This crossbar joins the two cheeks of a robot's shoulder fork and carries the upper arm. The origin is the middle of its underside, x from cheek to cheek.
- The cheeks' seats are at x = ±67, each 56 mm wide with a ledge at z = 0 and a top edge at z = 10. Each has four M4 clearance holes at z = 5, y = ±7 and ±21.
- The arm's tube stands on top in the middle: flange 50 mm, pilot 29.95 mm and 2 mm high, eight M3 threads on a 42 mm circle. Its screws come from below.
- The servo and its holder turn underneath and come within 5.4 mm of the underside.
- Only one cheek is driven, with up to 66 N m about x.
- It moves with the arm, so weight counts.
- Two are made a year.

With one cheek driven, the bar is twisted between that end and the tube. It is a milled aluminium block, 134 × 56 × 10 mm, which fills the cheeks' seats.

The tube's pilot drops into a 30 mm hole, and eight M3 screws come from below. Their 3 mm heads stay within the 5.4 mm that is free.

Two windows, 22 × 36 mm, take out about 42 g. Each leaves two rails of 10 × 10 mm with their middles 46 mm apart. At 66 N m the rails take 66 / 0.046 = 1435 N each way and bend over 22 mm: 1435 × 11 / 167 = 95 MPa, about a third of what 6061-T6 yields at. The windows' corners have a 5 mm radius, which a cutter leaves anyway and which eases the stress there.

Each end has four M4 threads, 9 mm deep. Their drill points end 5.6 mm short of the windows.

The model, in build123d:

```python
"""Shoulder bridge."""

from functools import cache
from math import cos, radians, sin
from build123d import *

OFFSET = 30


class Large:
    """Faces of the 54 mm servo modules, and what is bolted to them."""
    side, corner, disc, circle, pilot, across = 54, 4, 48, 42, 30, 18
    floor, flange, hub, window = 6, 50, 34, 25


LEN_200, LEN_100, LEN_20 = 126, 108, 84
IDLER_GAP = 6
SHOULDER_HALF, ELBOW_HALF, WRIST_HALF = ((length + IDLER_GAP) / 2 for length in (LEN_200, LEN_100, LEN_20))
CHEEK_STEP = 1
BRIDGE_AT, BRIDGE_T, BRIDGE_W, BRIDGE_HOLES = 44, 10, 56, (-21, -7, 7, 21)
WINDOW_FROM, WINDOW_RIM, WINDOW_W, WINDOW_R = 29, 16, 36, 5
CLEAR = {3: 3.4, 4: 4.5, 6: 6.6}
PITCH = {3: 0.5, 4: 0.7, 6: 1}
TAP_DEPTH = {3: 7.5, 4: 9}
UP = (Align.CENTER, Align.CENTER, Align.MIN)
DOWN = (Align.CENTER, Align.CENTER, Align.MAX)
X = Vector(1, 0, 0)
Z = Vector(0, 0, 1)


def at(point, normal=Z):
    """A place on a face; its z points out of the face."""
    return Location(Plane(origin=tuple(point), z_dir=tuple(normal)))


def ring(d, count, start=0):
    return [(d / 2 * cos(radians(start + k * 360 / count)), d / 2 * sin(radians(start + k * 360 / count))) for k in range(count)]


def drill_depth(d, depth):
    return depth + 2 * PITCH[d]


@cache
def tapped(d, depth):
    """What a drill and a tap take out of a blind hole."""
    with BuildPart() as hole:
        Cylinder(d / 2, depth, align=DOWN)
        Cylinder((d - PITCH[d]) / 2, drill_depth(d, depth), align=DOWN)
    return hole.part


def disc_holes(m, count=8, start=0):
    return [Pos(*p) for p in ring(m.circle, count, start)]


class Fork:
    """The angled fork of shoulder and elbow."""
    module, offset, start, thick, width, holes, screw = Large, -OFFSET, BRIDGE_AT, BRIDGE_T, BRIDGE_W, BRIDGE_HOLES, 4


def bridge_ends(f, half):
    return [at((s * (half + CHEEK_STEP), y, f.thick / 2), X * s) for s in (1, -1) for y in f.holes]


def bridge_windows(half):
    width = half + CHEEK_STEP - WINDOW_RIM - WINDOW_FROM
    return [(s * (WINDOW_FROM + width / 2), 0) for s in (-1, 1)], width


half = SHOULDER_HALF
count = 8

with BuildPart() as bridge:
    Box(2 * (half + CHEEK_STEP), BRIDGE_W, BRIDGE_T, align=UP)
    Hole(Large.pilot / 2)
    with Locations(*disc_holes(Large, count)):
        Hole(CLEAR[3] / 2)
    places, width = bridge_windows(half)
    with BuildSketch(), Locations(*places):
        RectangleRounded(width, WINDOW_W, WINDOW_R)
    extrude(amount=BRIDGE_T, mode=Mode.SUBTRACT)
    with Locations(*bridge_ends(Fork, half)):
        add(tapped(4, TAP_DEPTH[4]), mode=Mode.SUBTRACT)

result = bridge.part
```
